- Two a year, one for each side of a contest robot that runs on a flat indoor table.
- The sill ties the front and rear posts together at the bottom and carries a front castor.
- Datum: x forward from the rear post's rear face, z up from the posts' lower ends, which are 9 mm above the table.
- Posts: M3 at x 8 and 258 mm, z 12 and 30 mm. The front post's front face is at x 266 mm. A 3 mm rear sill ends at the side sill's inner face, between x -3 and 0.
- Castor bracket, on the inner face: M3 at x 201 and 245 mm, z 5.5 and 13.5 mm.
- Castor load: 31 N up, 26 mm inside the inner face.
- A range sensor 1.5 mm inside looks out at x 167 mm, through lenses 6 mm across at z 16 and 36 mm. Its carrier is held by an M3 screw at x 153, z 33 mm.
- Room outside the posts: 6 mm with screw heads.
- Below: a floor plate's end lies against the sill's lower edge, at z 0, from x 63 to 125 mm. It isn't screwed to the sill.

All the neighbours meet one flat face, except the floor plate, which only touches the straight lower edge, so a flat strip is enough. I cut it by laser from 5052-H32, 269 x 40 mm, and tumble it to break the edges that hands meet. Its features go straight through, so the same piece fits either side.

The castor sits inboard and twists the strip: 31 N x 27.5 mm from the plate's middle is 0.85 N m. In 3 mm plate that gives 3 x 853 / (40 x 9) = 7 MPa. At the sensor the notch and the hole leave only 17 mm of the height; even the whole twist would give about 20 MPa there, far below the 110 MPa or so at which 5052-H32 yields in shear. A 2 mm plate would carry it too, but would twist 3.4 times as far and let the castor lean. With pan heads of 2.4 mm the thickness comes to 5.4 mm, inside the 6 mm allowed.

The lower lens looks through a 10 mm hole. The same hole round the upper lens would break out of the top edge, so there I cut an open notch, 10 mm wide and 13 mm deep with a round bottom. The strip runs 3 mm past the rear post to cover the rear sill's end.

The part in build123d (millimetres):

```python
"""Side sill, drawn lying flat: x runs forward, y up from the lower edge, z inward from the plate's middle.
x counts from 2 mm behind the rear post's rear face, so it is 2 mm more than in the brief.
The constants for heights count from the table, so they are 9 mm more than in the brief."""

from typing import NamedTuple
from build123d import *

LEFT, RIGHT = 1, -1
SIDES = (LEFT, RIGHT)
FORE = Vector(1, 0, 0)
OUT = Vector(0, 1, 0)
IN = Vector(0, -1, 0)
UP = Vector(0, 0, 1)
HANGING = (Align.CENTER, Align.CENTER, Align.MAX)
WALL = 2
SHEET = 2
PLATE = 3
LENGTH = 270
HALF_WIDTH = 152
POST_Y, POST_REAR, POST_FRONT = HALF_WIDTH - WALL, WALL, LENGTH - WALL  # the posts' outer faces
SILL_Z, SILL_H = 9, 40
SILL_Y, SILL_REAR = POST_Y + PLATE, POST_REAR - PLATE
POST_SCREW_X = (10, LENGTH - 10)
SILL_SCREW_Z = (21, 39)
BRACKET_SCREW_X, BRACKET_SCREW_Z = (203, 247), (14.5, 22.5)
CLEARANCE = {2: 2.4, 3: 3.4, 4: 4.5, 6: 6.6, 8: 9, 10: 10.5}
SINK_D = 6.72  # head of ISO 10642 M3
LENS_PITCH = 20
SILL_SENSOR_X, SILL_SENSOR_Z, SILL_WINDOW, SILL_NOTCH_Z = 169, 35, 10, 36
SENSOR_PLATE_SCREW = (155, 42)
SHORT_SPACER = 15


def handed(vector, side):
    """A point or direction of the left side, on the given side."""
    x, y, z = vector
    return Vector(x, y * side, z)


def frame(origin, z, y=None):
    """A place whose own z, and y if it matters, point as given."""
    z = Vector(z)
    return Plane(origin, x_dir=None if y is None else Vector(y).cross(z), z_dir=z).location


def middle(pair):
    return (pair[0] + pair[1]) / 2


def span(pair):
    return pair[1] - pair[0]


SILL_X = (SILL_REAR, POST_FRONT)
SILL_AT = {s: frame((0, s * middle((POST_Y, SILL_Y)), SILL_Z), IN, UP) for s in SIDES}


class Screw(NamedTuple):
    head: str
    d: int
    length: int
    seat: Vector  # where the head bears
    way: Vector  # the way that the head faces
    grip: float  # from head to nut; 0 in a tapped hole
    clinched: bool = False  # its nut is pressed into the piece behind

    @property
    def kind(self):
        return f"{self.head} screw M{self.d}x{self.length}"

    @property
    def place(self):
        return frame(self.seat, self.way)

    @property
    def nut_place(self):
        return frame(self.seat - self.way * self.grip, -self.way, FORE if self.way.Y else OUT)


def screws(length, way, seats, grip=0, sides=SIDES, head="Pan", d=3, clinched=False):
    """Like screws at seats of the left side, and their mirror images."""
    return [Screw(head, d, length, handed(seat, s), handed(way, s), grip, clinched) for s in sides for seat in seats]


THICK_LAP = WALL + PLATE
SILL_POST = screws(8, OUT, [(x, SILL_Y, z) for x in POST_SCREW_X for z in SILL_SCREW_Z], THICK_LAP, clinched=True)
SENSOR_PLATE_SILL = screws(25, OUT, [(SENSOR_PLATE_SCREW[0], SILL_Y, SENSOR_PLATE_SCREW[1])], PLATE + SHORT_SPACER + SHEET)
BRACKET_SILL = screws(10, OUT, [(x, SILL_Y, z) for x in BRACKET_SCREW_X for z in BRACKET_SCREW_Z], 2 * PLATE)


def drill(place, *joints):
    """Clearance holes and countersinks for these screws, in the piece that stands at place."""
    for joint in joints:
        seats, d = [place.inverse() * s.place for s in joint], joint[0].d
        with Locations(*seats):
            Cylinder(CLEARANCE[d] / 2, joint[0].grip or joint[0].length, align=HANGING, mode=Mode.SUBTRACT)
            if joint[0].head == "Countersunk":
                Cone(d / 2, SINK_D / 2, (SINK_D - d) / 2, align=HANGING, mode=Mode.SUBTRACT)


side = LEFT

with BuildPart() as flat:
    with BuildSketch():
        with Locations((middle(SILL_X), SILL_H / 2)):
            Rectangle(span(SILL_X), SILL_H)
        with Locations((SILL_SENSOR_X, SILL_H)):  # the range sensor looks out through a notch and a hole
            SlotOverall(2 * (SILL_Z + SILL_H - SILL_NOTCH_Z), SILL_WINDOW, rotation=90, mode=Mode.SUBTRACT)
        with Locations((SILL_SENSOR_X, SILL_SENSOR_Z - LENS_PITCH / 2 - SILL_Z)):
            Circle(SILL_WINDOW / 2, mode=Mode.SUBTRACT)
    extrude(amount=PLATE / 2, both=True)
    drill(SILL_AT[side], SILL_POST, BRACKET_SILL, SENSOR_PLATE_SILL)

result = flat.part
```
